- Job: ties the left and right sides of a welded cart frame together. The most heavily loaded one also carries the front of a shelf.
- Neighbours: on each side a 30 x 30 mm steel tube; the two inner faces are 407 mm apart. The joint is permanent.
- Shelf: 5 mm steel plate, 396 mm wide, welded on top of the part.
- Room: 60 mm between the shelf's underside and the cooler below it.
- Load: a 40 kg power source stands almost directly over this rail. With 8 kg of shelf and a factor of 3 for rough floors, that makes 1.4 kN downward, at worst in the middle.
- The same piece is used in four places, so 1,200 a year are needed.
- Inside a ventilated cabinet; dust, no standing water.

Treat the rail as a beam resting on its ends, with the whole 1.4 kN in the middle: 1,400 × 407 / 4 = 142 N m. A 30 x 30 x 2 mm tube with rounded corners has a section modulus of about 1,870 mm³, so the stress is about 76 MPa against 235 MPa for S235. It sags about 0.3 mm.

Square tube of the same 30 mm as its neighbours is flush with them on two opposite faces, and its other two are flat as well, so shelf and panels lie flat and the welds run along straight edges. It takes half of the 60 mm of height. A folded channel would need a cut blank and two bends to do the same work.

The piece is sawn square to 407 mm and has no holes. It therefore has no handedness and no top, and one saw stop serves all four places.

CAD program (FreeCAD, mm):

```python
"""Cross rail."""

import FreeCAD as App
import Part
from FreeCAD import Vector

WIDTH = 470
SKIN = 1.5
POST = 30
TUBE_WALL = 2
INNER = WIDTH / 2 - SKIN
POST_Y = INNER - POST / 2
CROSS_LENGTH = 2 * POST_Y - POST
width = POST
high = POST
length = CROSS_LENGTH
wall = TUBE_WALL


def rounded_bar(x, y, radius):
    bar = Part.makeBox(x, y, length, Vector(-x / 2, -y / 2, 0))
    corners = [e for e in bar.Edges if abs(e.CenterOfMass.z - length / 2) < 1e-6]
    return bar.makeFillet(radius, corners)


outside = rounded_bar(width, high, wall + 1)
inside = rounded_bar(width - 2 * wall, high - 2 * wall, 1)

result = outside.cut(inside)
Part.show(result)
```
